This part holds a switch box's cover shut, takes a 7 mm padlock, and stops the switch from going on while the cover is open.

It turns on a 4 mm upright pin, just under the top panel. From that pin, x runs forward and y sideways. The shut cover's front face is at x = 31; the part reaches through a slot in it, from y = -27 to y = 1, and should catch the cover's front beside the edge at y = 1. A fixed 4 mm stud at (-24, 0) can limit its swing. A spring pulls from that stud to a point on the part at (-24, 29).

The switch's crank turns about (-32.5, -50.5), 19 to 23 mm below the panel, sweeping a 49 mm radius. At off its tip is at (-50, -5), and it moves toward negative x. It must pass freely with the cover shut. A push with one finger releases the cover. A catch on the cover, a separate part, bars the switch while the cover is ajar.

One lever can do all three jobs if the cover itself tells it where to stand. The shut cover's slot edge holds the latch at rest; without the cover, the spring swings it 6 degrees further, to the end of a curved slot round the stud.

At the front a barb overlaps the slot's edge by 4 mm. Its sloped nose lets the closing cover push it aside. A sideways push turns it 10 degrees, which clears the edge by about 1.5 mm. The 8 mm padlock hole lies just outside the cover.

At the back a finger is bent down to the crank's level, from x = -90 to -62. With the cover shut it clears the crank's sweep by about 1.9 mm. The extra 6 degrees move it some 4 mm into the way. For about the first 16 mm that the cover opens, though, the slot's edge rides on the nose and keeps the finger clear; there the cover's catch must bar the switch.

The finger needs that 1.9 mm. It moves nearly twice as far as the slot's edge, so a cover that sits 0.5 mm toward positive y takes 0.9 mm and leaves 1 mm. A finger that started at x = -60 would clear by only 0.8 mm, and such a cover would let the crank strike it.

It is 2.5 mm S355, laser-cut with one bend and zinc-plated.

CAD program (CadQuery, mm):

```python
"""Latch. The shut cover holds it a little aside; when the cover is open, its finger swings in front of the crank."""

from math import cos, degrees, hypot, radians, sin
import cadquery as cq

DEPTH = 165
TOP = 285
THIN, THICK = 2, 2.5  # sheet of the switch's lever and link, and of this latch, whose inner bend radius is one thickness
TOGGLE_Z = 248
LEVER_GAP = 19
PIN_D = 4
PIN_HOLE = 4.2
GAP = 0.2
LINK_Z = TOGGLE_Z + LEVER_GAP / 2 + THIN + GAP
CRANK_Z = LINK_Z + THIN + GAP
LATCH, LATCH_OPEN, LATCH_OVER, SLOT_W = (134, 13), 10, 6, 28
LATCH_STOP = (-24, 0)


def outline(t, *corners):
    """A plate below the XY plane from corners (x, y) or (x, y, radius)."""
    plate = cq.Workplane("XY").polyline([c[:2] for c in corners]).close().extrude(-t)
    for x, y, radius in [c for c in corners if c[2:]]:
        plate = plate.edges(cq.selectors.NearestToPointSelector((x, y, -t / 2))).fillet(radius)
    return plate


def polar(radius, angle):
    return radius * cos(radians(angle)), radius * sin(radians(angle))


def stop_slot(radius, start, end, pin=PIN_D):
    """A curved slot whose ends a pin meets at both angles."""
    play = degrees(GAP / radius)
    start, middle, end = start + play, (start + end) / 2, end - play
    outer, inner = radius + pin / 2 + GAP, radius - pin / 2 - GAP
    return (
        cq.Workplane("XY")
        .moveTo(*polar(outer, start))
        .threePointArc(polar(outer, middle), polar(outer, end))
        .tangentArcPoint(polar(inner, end), relative=False)
        .threePointArc(polar(inner, middle), polar(inner, start))
        .tangentArcPoint(polar(outer, start), relative=False)
        .close()
    )


edge, barb = SLOT_W / 2 - LATCH[1], DEPTH + 0.3 - LATCH[0]
latch = outline(
    THICK,
    (barb, edge), (barb, edge + 4), (barb + 3, edge + 4, 1), (59.5, -8, 3), (59.5, -14.5, 3), (barb, -20.5, 10), (12, -20.5, 10),
    (-2, -9, 10), (-34, -9, 5), (-45, -3, 5), (-90, -3), (-90, 8, 5), (-58, 35, 8), (-18, 35, 5), (-16, 9, 4),
    (8, 8, 8), (18, edge, 5),
)
latch = latch.cut(cq.Workplane("XY").circle(PIN_HOLE / 2).extrude(-THICK))
latch = latch.cut(cq.Workplane("XY").center(41.5, -6).circle(8 / 2).extrude(-THICK))  # padlock
latch = latch.cut(stop_slot(hypot(*LATCH_STOP), 180 - LATCH_OVER, 180 + LATCH_OPEN).extrude(-THICK))

# bent finger
outside, inside = -8 - THICK / 2, -8 + THICK / 2
tip = CRANK_Z + GAP - TOP + GAP
finger = (
    cq.Workplane("YZ", origin=(-90, 0, 0))
    .moveTo(0, 0)
    .lineTo(outside + 2 * THICK, 0)
    .tangentArcPoint((outside, -2 * THICK), relative=False)
    .lineTo(outside, tip)
    .lineTo(inside, tip)
    .lineTo(inside, -2 * THICK)
    .tangentArcPoint((inside + THICK, -THICK), relative=False)
    .lineTo(0, -THICK)
    .close()
    .extrude(28)  # to x = -62, so that the crank passes even if the cover sits a little aside
)

result = latch.union(finger)
```
